This is the top of a mobile robot's frame. It closes the frame box and carries a lifting column. Origin at the centre, x right, y to the rear, in mm.

- Below: cross walls at y = ±205 and ±289, with M6 threads at x = ±59; side walls at x = ±109, with M6 at y = 0 and ±110.
- Around: a shell opening of 254 × 612.
- Column foot: eight M8 at x = ±62, y = 80, 115, 150 and 185; two 8 mm dowels at (±74, 132).
- Lift belt below the foot: pulleys at y = −28 and 137, 42 across. The motor's plate, 96 wide, moves between y = 91 and 190.
- Two slotted rails at x = ±109, also held at y = ±240.
- Fuses below, reached through a flush lid 181 × 131 × 4, centred on (0, −130).
- Lidar seat at (0, −256): four M4 at ±38, ±24, and a cable. Cable gland, 32, at (0, 240).
- Belt guard below: M4 at x = ±55, y = 0 and 132.
- Loads: 600 N on the rails, and 600 N on the column, 136 ahead of centre.

100 a year.

The column's screws settle the thickness. At 12 mm, M8 has 1.5 diameters of thread in aluminium, so no nuts are needed inside a closed frame. The plate is 252 × 610, which leaves 1 mm to the shell all round.

The rail screws at y = 0 and ±110 pass through into the side walls, so a load there goes straight down. The rails' end screws have threads in the plate itself. The screws into the cross walls are countersunk, to keep the deck flat.

A 50 mm slot clears the pulleys, and a window 100 wide, from y = 89 to 192, lets the motor's plate slide. The column foot bridges both.

The lid lies in a rebate 4 deep, on a ledge 8 wide. The opening's corners have a radius of 16, which leaves metal for the lid's M4 threads.

Laser cutting 6061-T6 plate gives the outline and openings. The rebate is milled, the holes are drilled in a jig, and the plate is anodised.

The part in build123d (millimetres):

```python
"""Deck plate."""

from functools import cache
from build123d import *

PZ = (0, 0, 1)
SIDES = (-1, 1)
CLEAR = {3: 3.4, 4: 4.5, 5: 5.5, 6: 6.6, 8: 9.0}  # ISO 273 medium
SUNK_HEAD = 2.24  # ISO 10642: head over thread
TIGHT = -0.02
LEAD_IN = 0.5


def four(x, y):
    """A point and its three mirror images."""
    return [(i * x, j * y) for i in SIDES for j in SIDES]


def level(points, z, origin=(0, 0)):
    return [(origin[0] + x, origin[1] + y, z) for x, y in points]


WHEELBASE = 494
DECK_W, DECK_L, DECK_T, DECK_R = 252, 610, 12, 8
WEB_T = 10
BULKHEAD_GAP = 74
BULKHEAD_YS = [i * WHEELBASE / 2 + j * (BULKHEAD_GAP + WEB_T) / 2 for i in SIDES for j in SIDES]
BULKHEAD_HEAD_X = 59
SIDE_PLATE_SCREWS = (-110, 0, 110)
RAIL_X = 109
RAIL_END_SCREWS = (-240, 240)
HATCH_Y = -130
HATCH_W = 182
HATCH_L = 132
HATCH_T = 4
HATCH_R = 8
HATCH_LEDGE = 8
HATCH_SCREWS = four(84, 59)
DECK_GLAND, DECK_GLAND_D = (0, 240), 32
GUARD_SCREWS = [(side * 55, y) for side in SIDES for y in (0, 132)]
SCREW_Y = -28
FOOT_SCREWS, FOOT_DOWELS = [(side * 62, y) for side in SIDES for y in (80, 115, 150, 185)], [(-74, 132), (74, 132)]
PULLEY_TEETH = 24
BELT_PITCH = 5
BELT_L = 450
BELT_SPAN = (BELT_L - PULLEY_TEETH * BELT_PITCH) / 2
MOTOR_Y = SCREW_Y + BELT_SPAN
BELT_TRAVEL = (-9, 3)  # slid in, the motor lets the belt pass the pulleys' flanges
SLIDE_T = 5
SLIDE_W = 96
SLIDE_YS = (-37, 33)
SLIDE_TAB_Y = 45
LIDAR_Y = -256
SEAT_SCREWS = four(38, 24)
LIDAR_WAY = 14
DOWNWARD = (Align.CENTER, Align.CENTER, Align.MAX)


def on(point, out=PZ):
    """A place on a face, with its z axis pointing out of the face."""
    return Plane(origin=point, z_dir=out).location


def drilled(points, out, d, depth):
    with Locations(*[on(p, out) for p in points]):
        Cylinder(d / 2, depth, align=DOWNWARD, mode=Mode.SUBTRACT)


def led_in(points, out, d, size=LEAD_IN):
    with Locations(*[on(p, out) for p in points]):
        Cone(d / 2, d / 2 + size, size, align=DOWNWARD, mode=Mode.SUBTRACT)


def reamed(points, out, d, depth):
    drilled(points, out, d, depth)
    led_in(points, out, d)


def countersunk(points, out, m, through):
    drilled(points, out, CLEAR[m], through)
    led_in(points, out, CLEAR[m], (SUNK_HEAD * m - CLEAR[m]) / 2)


def slid(ys, play):
    """Where a stretch of the motor's plate can get to."""
    return MOTOR_Y + ys[0] + BELT_TRAVEL[0] - play, MOTOR_Y + ys[1] + BELT_TRAVEL[1] + play


@cache
def make_deck_plate():
    front, back = slid((SLIDE_YS[0], SLIDE_TAB_Y + SLIDE_T), 2)
    with BuildPart() as deck:
        with BuildSketch():
            RectangleRounded(DECK_W, DECK_L, DECK_R)
            with Locations((0, SCREW_Y + BELT_SPAN / 2)):  # the lift's belt runs here
                SlotCenterToCenter(BELT_SPAN, 50, rotation=90, mode=Mode.SUBTRACT)
            with Locations((0, (front + back) / 2)):
                RectangleRounded(SLIDE_W + 4, back - front, 6, mode=Mode.SUBTRACT)
            with Locations((0, HATCH_Y)):
                RectangleRounded(HATCH_W - 2 * HATCH_LEDGE, HATCH_L - 2 * HATCH_LEDGE, 2 * HATCH_R, mode=Mode.SUBTRACT)
        extrude(amount=-DECK_T)
        with BuildSketch():  # the hatch lies flush in this rebate
            with Locations((0, HATCH_Y)):
                RectangleRounded(HATCH_W, HATCH_L, HATCH_R)
        extrude(amount=-HATCH_T, mode=Mode.SUBTRACT)
        drilled(level(HATCH_SCREWS, 0, (0, HATCH_Y)), PZ, 4, DECK_T)
        countersunk([(s * BULKHEAD_HEAD_X, y, 0) for s in SIDES for y in BULKHEAD_YS], PZ, 6, DECK_T)
        drilled([(s * RAIL_X, y, 0) for s in SIDES for y in SIDE_PLATE_SCREWS], PZ, CLEAR[6], DECK_T)
        drilled([(s * RAIL_X, y, 0) for s in SIDES for y in RAIL_END_SCREWS], PZ, 6, DECK_T)
        drilled(level(FOOT_SCREWS, 0), PZ, 8, DECK_T)
        drilled(level(GUARD_SCREWS, 0), PZ, 4, DECK_T)
        reamed(level(FOOT_DOWELS, 0), PZ, 8 + TIGHT, DECK_T)
        drilled(level(SEAT_SCREWS, 0, (0, LIDAR_Y)), PZ, CLEAR[4], DECK_T)
        for points, d in (([DECK_GLAND], DECK_GLAND_D), ([(0, LIDAR_Y)], LIDAR_WAY)):
            drilled(level(points, 0), PZ, d, DECK_T)
    return deck.part


result = make_deck_plate()
```
